A vibratory bowl carries a return pan round most of its outside, which pulls its centre of mass off the axis. Add a counterweight on the free side, worth at least 0.6 kg m (mass times distance from the axis). The rest is trimmed when the bowl is tuned.

The bowl's wall is stainless, 2 mm thick, 250 mm in outside radius and 280 mm high. Take the bowl's underside as zero height and count angles anticlockwise from the pan's start. The free sector runs from 5° to 95°, and the weight should centre on 51°. Stay inside a radius of 290 mm. A sight window begins 220 mm up, between 13° and 21°.

It swings ±0.09° at 60 Hz and must never work loose. Operators reach past it. One needed each year.

A weight that shakes 60 times a second is best made part of the bowl, so I weld it on. Stainless 304 matches the wall and won't rust at the seam.

A curved plate lies close to the wall and has long edges for the weld. It is 8 mm thick, 160 mm high and spans 62°, about 275 mm along its middle. That gives 275 × 8 × 160 mm³ × 7.9 g/cm³ = 2.8 kg. Its centre of mass lies 242 mm out, so it is worth 0.67 kg m.

The inside radius is 250.1 mm, which leaves 0.1 mm for fitting. The outside reaches 258.1 mm, well within the room. Placed from 50 to 210 mm high, it passes under the sight window.

The blank is a rectangle, cut and rolled to one radius. Its long curved edges are broken by 0.3 mm.

The part in OpenSCAD (millimetres):

```openscad
// Balance plate, about the bowl's axis; z = 0 is its lower edge, which stands 50 above the bowl's underside.

$fn = 360;

WELD_GAP = 0.1;
EDGE_BREAK = 0.3;  // on the long cut edges that a hand meets; other cut and sawn edges are dressed by hand and drawn sharp
WALL_R = 250;
WEIGHT_T = 8;
WEIGHT_H = 160;
WEIGHT_ARC = [20, 82];

// A rectangle from the origin with its four corners chamfered.
module broken_rectangle(width, height, edge) {
    hull() {
        translate([edge, 0]) square([width - 2 * edge, height]);
        translate([0, edge]) square([width, height - 2 * edge]);
    }
}

rotate([0, 0, WEIGHT_ARC[0]])
    rotate_extrude(angle = WEIGHT_ARC[1] - WEIGHT_ARC[0])
        translate([WALL_R + WELD_GAP, 0])
            broken_rectangle(WEIGHT_T, WEIGHT_H, EDGE_BREAK);
```
